Needed: 400,000 a year of a gear that links the fast and slow halves of a toy car's drive. It runs free on a fixed 1.5 mm steel pin at about 1,100 rpm, greased. Measured outward along the pin from a thrust rib:

- Driver: a PA6 pinion of 9 teeth, module 0.4, shift +0.4, from −0.2 to 2.05 mm, axis 7.6 mm to one side. Reduce its speed about 3.2 times.
- Driven: two PA6 idlers of 22 teeth, module 0.5, shift −0.1, axes 7.6 mm away on opposite sides. Their teeth run from 2.3 to 5.5 mm, their hubs start at 2.15 mm. They turn 2.75 times slower than this gear.
- Side wall at 5.85 mm.
- All teeth 20 degrees.
- The motor brings at most 5.7 N mm. A child twisting the wheels puts 25 N on the slow teeth at each idler.

The two ratios set the counts: 29 teeth against the driver's 9, and 8 against the idlers' 22. Wheel and pinion are one acetal moulding, which runs against PA6 on both sides.

The motor puts only 5.7 / 5.8 = 1 N on the fast teeth, so that wheel is 1.4 mm wide. It ends 0.4 mm short of the idlers' hubs, which it overlaps.

The slow teeth bear 25 N. They are 3.9 mm long and cover the idlers' full 3.2 mm. A shift of +0.35 thickens their roots, as an 8-tooth pinion is otherwise weak there.

The bore is 1.56 mm, free on the pin, with about 0.7 mm of plastic between it and the roots. Bevels at both ends ease threading.

A 3.8 mm hub stands 0.15 mm proud of the wheel and meets the thrust rib. End float is 0.4 mm in all. The wheel's inner face is sunk 0.5 mm round the hub, so a gate there stays off the thrust face.

CAD program (CadQuery, mm):

```python
"""Centre gear. z points outward along the pin; z = 0 is the hub's inner face, drawn 0.2 mm outward of the thrust rib, midway in the end float."""

import math
import cadquery as cq

FINE_MODULE = 0.4  # the two fast stages
WHEEL_MODULE = 0.5  # the gears that tie the front wheel to the rear one; they bear a hand's 10 N at a tyre
PRESSURE_ANGLE = 20
BACKLASH = 0.12
TIP_LAND = 0.15
DEDENDUM = 1.4  # in modules; the tips keep 0.09 off the roots with all play taken up
ROOT_ROUND = 0.5  # in modules: height of the round root
CENTRE_WHEEL = (29, FINE_MODULE, -0.4)
CENTRE_PINION = (8, WHEEL_MODULE, 0.35)
CENTRE_X = (8.35, 8.5, 9.9, 13.8)  # ends of hub, wheel and pinion, from the car's middle; the thrust rib ends at 8.15
GEAR_HUB_D = 3.8
GEAR_RIM = 1.2  # under the roots
WEB_SINK = (0.5, 0.9)  # of the centre gear and the wide gears; the gate lies down there, off the thrust faces
GEAR_BORE = 1.56


def polar(radius, angle):
    return radius * math.cos(math.radians(angle)), radius * math.sin(math.radians(angle))


def turned(points):
    """A solid of revolution about z from its half section."""
    return cq.Workplane("XZ").polyline(points).close().revolve(360, (0, 0), (0, 1))


def root_radius(count, module, shift):
    return module * (count / 2 + shift - DEDENDUM)


def teeth(z, count, module, shift):
    """An involute spur gear's outline at height z, with round roots and a tooth on +x; each flank is an arc through three points of the involute."""
    pitch, alpha, root = module * count / 2, math.radians(PRESSURE_ANGLE), root_radius(count, module, shift)
    base, foot, tip = pitch * math.cos(alpha), root + ROOT_ROUND * module, pitch + module * (shift + 1)
    thick = module * (math.pi / 2 + 2 * shift * math.tan(alpha)) - BACKLASH / 2

    def half(r):
        roll = math.acos(min(base / r, 1))
        return math.degrees(thick / (2 * pitch) + math.tan(alpha) - alpha - math.tan(roll) + roll)

    while 2 * tip * math.radians(half(tip)) < TIP_LAND:
        tip -= 0.01
    start = max(base, foot)
    flank = [start, start + 0.45 * (tip - start), tip]
    straight = start - foot > 0.05  # the flanks run on straight below the base circle
    low = foot if straight else start

    profile = cq.Workplane("XY", origin=(0, 0, z)).moveTo(*polar(start, -half(start)))
    for k in range(count):
        a, b = 360 * k / count, 360 * (k + 1) / count
        rise, fall = [polar(r, a - half(r)) for r in flank], [polar(r, a + half(r)) for r in flank[::-1]]
        profile = profile.threePointArc(*rise[1:]).lineTo(*fall[0]).threePointArc(*fall[1:])
        if straight:
            profile = profile.lineTo(*polar(low, a + half(start)))
        profile = profile.threePointArc(polar(root, (a + b) / 2), polar(low, b - half(start)))
        if straight:
            profile = profile.lineTo(*polar(start, b - half(start)))
    return profile.close()


def web_recess(gear, hub_d, face, depth):
    """The hollow between hub and rim, from the wheel's face at this z to `depth` above it."""
    hub, rim, ease = hub_d / 2, root_radius(*gear) - GEAR_RIM, 0.15
    return turned([(hub, face), (rim, face), (rim - ease, face + depth), (hub + ease, face + depth)])


def bore_of(d, length, lead_in=0.15):
    r = d / 2
    return turned([(0, 0), (r + lead_in, 0), (r, lead_in), (r, length - lead_in), (r + lead_in, length), (0, length)])


wheel = CENTRE_WHEEL
pinion = CENTRE_PINION
faces = CENTRE_X
sink = WEB_SINK[0]

_, wheel_from, wheel_to, end = (x - faces[0] for x in faces)

result = (
    cq.Workplane("XY")
    .circle(GEAR_HUB_D / 2)
    .extrude(wheel_from)
    .union(teeth(wheel_from, *wheel).extrude(wheel_to - wheel_from))
    .union(teeth(wheel_to, *pinion).extrude(end - wheel_to))
    .cut(web_recess(wheel, GEAR_HUB_D, wheel_from, sink))
    .cut(bore_of(GEAR_BORE, end))
)
```
